Joins a servo motor to a planetary gearbox. Heights are from the motor face; angles from +x.
- Motor: 80 mm square flange; 70 mm pilot under 4 high; four M6 screws on a 90 circle, at 45°.
- Steel ring gear at 65: outside 89.8, register 68 x 7 deep, four M5 threads 12 deep on a 76 circle from -30°, 4 mm pin at -15° standing 4 proud. M5 x 30 screws.
- Input bearing 30 x 55 x 13 from 41, with a 55 mm circlip on its motor side. Its hub has a 36 mm flange that turns from 54 to 56.
- Tail bearing 30 x 42 x 7 from 57.85, free to slide; a 60 mm carrier turns from 65.35 up.
- Clamp collar turning within 50 mm diameter, 23 to 37. Its 10 mm screw head is reached from -x at height 30, y = -16.
- Rubber plug there: 18.3 x 11, with a 19 mm bead on its inner 2.2.
- Loads: 39.4 N·m motor reaction, 610 N at the tail bearing.
- IP65, with a motor sealed onto the motor face; channel 91 mm wide; 1,500 a year.

The motor's screws need corners, the ring gear a round neck. I start from square 6061-T6 bar and turn a 45° cone between the two, which leaves arches on the four flats. At 1,500 a year a casting would still need all these seats machined.

Spigot and both bearing seats are finished in one chucking, so gears and bearings share a centre. The input seat is 54.99 mm, a light press; the tail seat is 42.01, so that ring slides, and an O-ring groove in it stops creep. A thin wall with a 40 mm bore parts the bearings.

Screw recesses 44.5 deep leave 20.5 mm under the M5 heads, so 9.5 mm of thread engages. The spigot is 67.99 mm, with an O-ring groove against water. The side hole narrows to 12 mm behind the plug, which still passes the 10 mm screw head. Anodising protects the outside.

CAD program (CadQuery, mm):

```python
"""Rear housing."""

import math
import cadquery as cq

SQUARE = 90
CORNER_D = 123  # the square's corners are turned
BODY_D = SQUARE - 0.2  # the neck cleans up inside the flats
BLEND_R = 3  # between cone and neck
ARCH_R = 2  # along the arches and round the corners
EDGE = 0.3  # broken edges
SEAM = 0.2  # chamfer where the housing meets the ring gear
LEAD = 0.5  # lead-in chamfers
REAR_H = 65
RING_H = 35
CONE_TOP = 48
CONE_ANGLE = 45
CONE_FOOT = CONE_TOP - (CORNER_D - BODY_D) / 2 / math.tan(math.radians(CONE_ANGLE))
ACCESS_D, ACCESS_Z, ACCESS_OFFSET = 17.5, 30, 16
KEY_HOLE_D = 12  # passes the hexagon key and the clamp screw's head
PLUG_L = 11
BEAD_D = 19
BEAD_GROOVE_W = 2.5
BEARING_GRIP = 0.01  # makes the input bearing's seat about M7
CLOSE = 0.01  # play where it would move a gear off its centre
REGISTER_D = 68
SPIGOT_D, SPIGOT_L = REGISTER_D - CLOSE, 6.5  # enters ahead of the spring pin and the tail bearing
ROOM_D = 62  # round the carrier and the clamp collar
ORING_GROOVE_D, ORING_GROOVE_W, ORING_LAND = 65.7, 2, 1
M5, M6 = 5, 6
PITCH = {M5: 0.8, M6: 1}
CLEARANCE = {M5: 5.5, M6: 6.6}
DRILL_POINT = 140
TAP_RUN_OUT = 3  # pitches of drilled hole under a blind thread
CASE_SCREWS, CASE_PCD = 4, 76
REAR_SCREW_ANGLE = -30  # the motor's flange covers the rear recesses
CASE_GRIP = 20.5
RECESS_D = 10  # for the heads of the M5 screws
MOTOR_PILOT_D, MOTOR_PILOT_DEPTH = 70 + CLOSE, 4  # 70 G7 at its low limit
MOTOR_SCREWS, MOTOR_PCD, MOTOR_THREAD = 4, 90, 12
PLANET_W, PLANET_FLOAT = 20, 0.3
CASE_PIN_D = 4
CASE_PIN_HOLE_L = 5
CASE_PIN_ANGLE = REAR_SCREW_ANGLE / 2  # the ring gear fits either way up
WASHER_T = 1
TAIL_BEARING = dict(bore=30, d=42, w=7, corner=0.3, ball=3.5, balls=18, seal=40)
IN_BEARING = dict(bore=30, d=55, w=13, corner=1, ball=7.1, balls=11, seal=50)
BORE_CLIP = dict(groove=58, slot=2.15, t=2, lug=6.8, back=5, hole=2.5, gap=8.5)
WINDOW_H = PLANET_W + 2 * WASHER_T + PLANET_FLOAT
CHEEK_T = 6
TAIL_ABUTMENT_H = 0.5
TAIL_SEAT_D, TAIL_FLOAT = TAIL_BEARING["d"] + CLOSE, 0.7  # about H6: the outer ring slides in by hand and stays clear of the lip
TAIL_GROOVE_D = 43.6
TAIL_GROOVE_W = 1.3
LEDGE_BORE, LEDGE_H, LIP_BORE = 50, 0.5, 40  # the wall between input bearing and tail bearing
RING_Z = REAR_H
FRONT_Z = RING_Z + RING_H
PLANET_Z = RING_Z + (RING_H - PLANET_W) / 2
CARRIER_Z = PLANET_Z - (WINDOW_H - PLANET_W) / 2
CHEEK_Z = CARRIER_Z - CHEEK_T
TAIL_BEARING_Z = CHEEK_Z - TAIL_ABUTMENT_H - TAIL_BEARING["w"]
TAIL_GROOVE_Z = TAIL_BEARING_Z + ORING_LAND
CLAMP_ROOF_Z = 36.5
IN_BEARING_Z = 41
ROOM_FLOOR_Z = 63.5
LEDGE_Z = IN_BEARING_Z + IN_BEARING["w"]


def polar(radius, degrees):
    return radius * math.cos(math.radians(degrees)), radius * math.sin(math.radians(degrees))


def circle_of(count, diameter, start=0):
    """Evenly spaced points on a pitch circle."""
    return [polar(diameter / 2, start + k * 360 / count) for k in range(count)]


REAR_HOLES = circle_of(CASE_SCREWS, CASE_PCD, REAR_SCREW_ANGLE)
CASE_PIN_AT = polar(CASE_PCD / 2, CASE_PIN_ANGLE)
MOTOR_HOLES = circle_of(MOTOR_SCREWS, MOTOR_PCD, 45)


def chamfered(corners):
    """The points (diameter, z) of a turned outline; a third number chamfers that square corner."""
    points = []
    for k, (d, z, *size) in enumerate(corners):
        if not size:
            points.append((d, z))
            continue
        for other in (corners[k - 1], corners[(k + 1) % len(corners)]):
            share = size[0] / math.hypot((other[0] - d) / 2, other[1] - z)
            points.append((d + (other[0] - d) * share, z + (other[1] - z) * share))
    return points


def turned(*corners):
    """A piece revolved about the z axis from its half section."""
    points = [(d / 2, z) for d, z in chamfered(corners)]
    return cq.Workplane("XZ").polyline(points).close().revolve(360, (0, 0, 0), (0, 1, 0))


def circles_at(body, z):
    return body.edges("%CIRCLE").filter(lambda e: abs(e.Center().z - z) < 0.01)


def point_length(d, angle=DRILL_POINT):
    return d / 2 / math.tan(math.radians(angle / 2))


def tap_drill(thread, depth):
    """Diameter and full depth of the hole under a blind thread."""
    return thread - PITCH[thread], depth + TAP_RUN_OUT * PITCH[thread]


def tapped_hole(thread, depth):
    """A hole from z = 0 along +z, tapped over a deeper drilled core."""
    core, drilled = tap_drill(thread, depth)
    return turned((0, 0), (thread, 0), (thread, depth), (core, depth), (core, drilled), (0, drilled + point_length(core)))


def spigot(face, way):
    """The corners of a housing's spigot and O-ring groove, from its root to its bore."""
    near, far, end = (face + way * h for h in (ORING_LAND, ORING_LAND + ORING_GROOVE_W, SPIGOT_L))
    return [(SPIGOT_D, face), (SPIGOT_D, near), (ORING_GROOVE_D, near), (ORING_GROOVE_D, far), (SPIGOT_D, far), (SPIGOT_D, end, LEAD), (ROOM_D, end, EDGE)]


def groove(d, clip, z):
    """The corners of a circlip's or O-ring's groove in the diameter d, going up from z."""
    return [(d, z), (clip["groove"], z), (clip["groove"], z + clip["slot"]), (d, z + clip["slot"])]


def pin_hole(depth):
    """A spring pin's chamfered hole, from z = 0 along +z."""
    return turned((0, 0), (CASE_PIN_D + 2 * EDGE, 0), (CASE_PIN_D, EDGE), (CASE_PIN_D, depth), (0, depth))


seat_d, lip_z = IN_BEARING["d"] - BEARING_GRIP, TAIL_BEARING_Z - TAIL_FLOAT
motor_thread, clocking = tapped_hole(M6, MOTOR_THREAD), pin_hole(CASE_PIN_HOLE_L)

# Corners, cone, neck and spigot
housing = turned(
    (0, 0), (CORNER_D, 0), (CORNER_D, CONE_FOOT), (BODY_D, CONE_TOP), (BODY_D, REAR_H, SEAM), *spigot(REAR_H, 1),
    (ROOM_D, ROOM_FLOOR_Z), (0, ROOM_FLOOR_Z)).rotate((0, 0, 0), (0, 0, 1), 45)
housing = circles_at(housing, CONE_TOP).fillet(BLEND_R)

# The four flats meet the cone in blended arches
housing = housing.intersect(cq.Workplane("XY").box(SQUARE, SQUARE, FRONT_Z, centered=(True, True, False)))
arches = housing.faces("|X or |Y").edges().filter(lambda e: 1 <= e.Center().z <= REAR_H)
housing = arches.add(circles_at(housing, CONE_FOOT)).fillet(ARCH_R)
housing = housing.faces("<Z").edges().chamfer(EDGE)

# Motor recess, clamp room and both bearing seats
housing = housing.cut(turned(
    (0, 0), (MOTOR_PILOT_D + 2 * LEAD, 0), (MOTOR_PILOT_D, LEAD), (MOTOR_PILOT_D, MOTOR_PILOT_DEPTH), (ROOM_D, MOTOR_PILOT_DEPTH, EDGE),
    (ROOM_D, CLAMP_ROOF_Z), (seat_d, CLAMP_ROOF_Z, LEAD), *groove(seat_d, BORE_CLIP, IN_BEARING_Z - BORE_CLIP["slot"]), (seat_d, LEDGE_Z),
    (LEDGE_BORE, LEDGE_Z), (LEDGE_BORE, LEDGE_Z + LEDGE_H), (LIP_BORE, LEDGE_Z + LEDGE_H), (LIP_BORE, lip_z), (TAIL_SEAT_D, lip_z),
    *groove(TAIL_SEAT_D, dict(groove=TAIL_GROOVE_D, slot=TAIL_GROOVE_W), TAIL_GROOVE_Z),
    (TAIL_SEAT_D, ROOM_FLOOR_Z - LEAD), (TAIL_SEAT_D + 2 * LEAD, ROOM_FLOOR_Z), (0, ROOM_FLOOR_Z)))

# Screws to the ring gear, threads for the motor and the hole for the spring pin
rear_holes = cq.Workplane("XY").pushPoints(REAR_HOLES)
housing = housing.cut(rear_holes.circle(RECESS_D / 2).extrude(REAR_H - CASE_GRIP))
housing = housing.cut(rear_holes.circle(CLEARANCE[M5] / 2).extrude(FRONT_Z))
for x, y in MOTOR_HOLES:
    housing = housing.cut(motor_thread.translate((x, y, 0)))
housing = housing.cut(clocking.rotate((0, 0, 0), (1, 0, 0), 180).translate((*CASE_PIN_AT, REAR_H)))

# Side hole, in line with the clamp screw
side = cq.Workplane("YZ", origin=(-SQUARE / 2, -ACCESS_OFFSET, ACCESS_Z))
housing = (
    housing
    .cut(side.circle(KEY_HOLE_D / 2).extrude(SQUARE / 2))
    .cut(side.circle(ACCESS_D / 2).extrude(PLUG_L))
    .cut(side.workplane(offset=PLUG_L - BEAD_GROOVE_W).circle(BEAD_D / 2).extrude(BEAD_GROOVE_W))
)

result = housing
```
